- When a technician takes out a service hatch's two screws, the hatch should stay standing on something instead of dropping behind the skirt. This part is that support, at the middle of the hatch's foot.
- Heights are from the top of the steel base plate; distances are outward from the robot's middle.
- Hatch: 3 mm plastic, its foot 17.65 mm up, from 273 to 276 mm out. It must not be lifted when screwed on.
- Skirt: rim 15.65 mm up, inner face 278 mm out.
- Base plate: 6.35 mm thick, ends at 271 mm. A screw end stands up at 236 mm.
- Load: the hatch and a leaning hand, 50 N.
- One at the front and one at the rear; 400 a year.

The support has to start on the plate, rise, and end under the hatch without touching the skirt. That is a Z bent from one strip of 1.52 mm mild steel, laser-cut and powder coated.

Its lip is 17.15 mm up: 0.5 mm under the fitted hatch, so it never lifts it, and 1.5 mm above the skirt's rim, so a loose hatch can't catch there. The lip ends at 276.5 mm, which covers the hatch's full thickness and stays 1.5 mm inside the skirt. The foot begins at 243 mm, clear of the screw end.

It is 34 mm wide. A 50 N hand on the hatch acts 11.6 mm beyond the start of the foot's bend: 580 N mm on 13.1 mm³ is 44 MPa, well below the steel's 235 MPa. Two 4.5 mm holes take M4 screws into the plate and stop it turning.

The model, in CadQuery:

```python
"""Hatch ledge, drawn in its place at the rear: y is outward from the robot's middle, and z is up from the floor, with the base plate's top at 106.35."""

import cadquery as cq

SEAM = 1
SLAB, LINING = 6.35, 1.52
BEND_RADIUS = {LINING: 1.6}
CLEARANCE = {3: 3.4, 4: 4.5, 5: 5.5, 6: 6.6}
FOOT_Z = 124
LEDGE_WIDTH, LEDGE_YS, LEDGE_SCREW_Y = 34, (243, 266, 276.5), 251  # its heel, riser and lip
BASE_Z = 100
BASE_TOP = BASE_Z + SLAB

(heel, riser, lip), under = LEDGE_YS, FOOT_Z - SEAM / 2 - LINING
inner = BEND_RADIUS[LINING]
outer = inner + LINING

part = (
    cq.Workplane("YZ")
    .moveTo(heel, BASE_TOP)
    .lineTo(riser - outer, BASE_TOP)
    .tangentArcPoint((outer, outer))
    .lineTo(riser, under - inner)
    .tangentArcPoint((inner, inner))
    .lineTo(lip, under)
    .lineTo(lip, under + LINING)
    .lineTo(riser + inner, under + LINING)
    .tangentArcPoint((-outer, -outer))
    .lineTo(riser - LINING, BASE_TOP + outer)
    .tangentArcPoint((-inner, -inner))
    .lineTo(heel, BASE_TOP + LINING)
    .close()
    .extrude(LEDGE_WIDTH / 2, both=True)
)

screw_holes = (
    cq.Workplane("XY", origin=(0, LEDGE_SCREW_Y, BASE_TOP))
    .rarray(18, 1, 2, 1)
    .circle(CLEARANCE[4] / 2)
    .extrude(LINING)
)

result = part.cut(screw_holes)
```
